- Behind each bolted joint between a cabinet's corner post and its top rail, something must take a vertical row of three M8 bolts. Hands hardly reach there once the cabinet stands.
- Datum: the middle bolt. The others are 62 mm above and below it.
- The bolts come from outside, 16 mm long under the head, through 9 mm holes in post and rail, 4 mm each.
- Seat: the flat inner face of the rail, 34 mm wide, centred on the row. It runs from 17 mm below the lowest bolt to at least 24 mm above the highest.
- Load: the worst corner of the loaded cell brings about 5 kN into its post, shared by four such rows: 1.3 kN a row, in shear.
- Indoors, dusty.
- 800 a year.

Three loose nuts would each need a spanner in a place that hands hardly reach. One bar with three M8 threads replaces them, and once the first bolt is in, the second keeps the bar from turning.

The bolts leave 16 - 8 = 8 mm behind the rail, so the bar is 8 mm thick and every thread is used: one bolt diameter of engagement in S235. Shared by three bolts, 1.3 kN is about 430 N each, which the clamped faces carry by friction.

The bar is 24 x 148 mm. That leaves 12 mm from each outer hole to the end, and 5 mm of seat free on each side, far more than the 0.5 mm that the bolts can shift in their 9 mm holes. It is laser cut from plate, tapped and zinc plated. Zinc is thin enough for the threads, which a powder coat would fill.

CAD program (CadQuery, mm):

```python
"""Corner nut bar, drawn lying: x runs up the row from the middle bolt, and the face on the rail is z = 0."""

import cadquery as cq

HEAVY = 8
POST_TOP_ROWS = (854, 792, 730)
NUT_BAR = 24

stations = [z - POST_TOP_ROWS[1] for z in POST_TOP_ROWS]

bar = (
    cq.Workplane("XY")
    .box(max(stations) - min(stations) + NUT_BAR, NUT_BAR, HEAVY, centered=(True, True, False))
    .faces(">Z")
    .workplane(origin=(0, 0, HEAVY))
    .pushPoints([(u, 0) for u in stations])
    .hole(8)
)

result = bar
```
